- Shuts off and meters nitrogen in a hand valve. It slides 2.5 mm and must not turn.
- Datum: the valve body's flat floor, upward to the knob, valve shut.
- Below: a 45° cone narrows from 12.8 at 0 to 9.5 at -1.65, then a 9.5 well to -3.6, then a reamed 2.0 throat to -7.
- An O-ring 7 x 2 seals on the cone.
- Bellows: 19 outside, 11 inside, from 3.5 to 16.5, welded on.
- Guide: 8 bore from 16.5 to 28, with a keyway 2.1 wide reaching 5.5 from the axis. It also stops the lift.
- Spring pin 2 x 8 for the keyway.
- Spindle: M5 x 0.5 internal thread from 28.5 to 39.5.
- Thrust: 1.8 kN either way when the knob is forced.
- Dry, no grease below the bellows. 40 a year.

One turned 316L piece does the sealing, metering and stopping, so all stay in line.

A 19 mm disc lands on the floor as a metal stop. Under it the O-ring sits on a 7.2 root, kept by a 9.2 nose, and the cone squeezes it 0.43 mm, 22%.

Below the nose a 5 mm needle enters the throat. Its 2 mm land leaves the throat after 1.7 mm of lift; then a 5° taper opens the gap gradually. It rubs dry, so it is ground to 1.96 and hard-chromed to 1.98 against galling.

The disc's upper edge is a 0.5 lip with a relief behind it, thin enough to weld to the bellows. Inside the bellows a 10 mm shoulder ends at 14, and meets the guide after 2.5. A 7.95 rod carries the cross hole for the pin.

The M5 x 0.5 end is weakest: 1800 N/15 mm² = 120 MPa, under the 170 yield.

The model, in CadQuery:

```python
"""Valve stem. The seal, captive behind the nose, shuts off, with the disc as its metal stop; once it has lifted, the needle meters.

The shoulder inside the bellows meets the guide at full lift. z points to the knob, and the valve body's floor is at z = 13."""

from math import radians, tan
import cadquery as cq

EDGE = 0.5
STROKE = 2.5
THROAT_D = 2
SEAT_Z = 13
NOSE_D, NOSE_T, NOSE_ROOT, SEAL_GROOVE = 9.2, 1, 7.2, 2.3
NOSE_Z = SEAT_Z - SEAL_GROOVE - NOSE_T
NEEDLE_PLAY, CHROME_T = 0.02, 0.01  # the needle rubs dry in the throat, so it is hard-chromed to size against galling
NEEDLE_D, NEEDLE_L, NEEDLE_LAND, NEEDLE_TAPER = THROAT_D - NEEDLE_PLAY - 2 * CHROME_T, 5, 2, 5  # as ground
TIP_Z = NOSE_Z - NEEDLE_L
BELLOWS_OD = 19
BELLOWS_Z = 16.5
BELLOWS_L = 13
LIP_T, LIP_RELIEF, LIP_ROOT = 0.5, 1.1, 16  # thin lips to which the bellows is edge-welded
GUIDE_BORE = 8
ROD_D, STOP_D, STOP_Z = GUIDE_BORE - 0.05, 10, BELLOWS_Z + BELLOWS_L - STROKE
KEY_D = 2
KEY_Z = 35
ROD_END = 40
STEM_END = 50
FINE_D = 5


def turned(points):
    """A solid of revolution about z, from a closed outline of (radius, z)."""
    return cq.Workplane("XZ").polyline(points).close().revolve(360, (0, 0, 0), (0, 1, 0))


NEEDLE = [(NEEDLE_D / 2 - (NEEDLE_L - NEEDLE_LAND) * tan(radians(NEEDLE_TAPER)), TIP_Z),
          (NEEDLE_D / 2, NOSE_Z - NEEDLE_LAND), (NEEDLE_D / 2, NOSE_Z)]


def weld_lip(z, way):
    """From the lip's edge at z round the relief behind it."""
    back, relief = z + way * LIP_T, z + way * (LIP_T + LIP_RELIEF)
    return [(BELLOWS_OD / 2, z), (BELLOWS_OD / 2, back), (LIP_ROOT / 2, back), (LIP_ROOT / 2, relief)]


nose, root, rod, fine = NOSE_D / 2, NOSE_ROOT / 2, ROD_D / 2, FINE_D / 2
blank = turned([(0, TIP_Z), *NEEDLE, (nose - EDGE, NOSE_Z), (nose, NOSE_Z + EDGE), (nose, NOSE_Z + NOSE_T),
                (root, NOSE_Z + NOSE_T), (root, SEAT_Z), (BELLOWS_OD / 2, SEAT_Z),
                (BELLOWS_OD / 2, BELLOWS_Z - LIP_T - LIP_RELIEF), *reversed(weld_lip(BELLOWS_Z, -1)),
                (STOP_D / 2, BELLOWS_Z), (STOP_D / 2, STOP_Z), (rod, STOP_Z), (rod, ROD_END), (fine, ROD_END),
                (fine, STEM_END - EDGE), (fine - EDGE, STEM_END), (0, STEM_END)])
key = cq.Workplane("YZ", origin=(0, 0, KEY_Z)).circle(KEY_D / 2).extrude(ROD_D, both=True)

result = blank.cut(key)
```
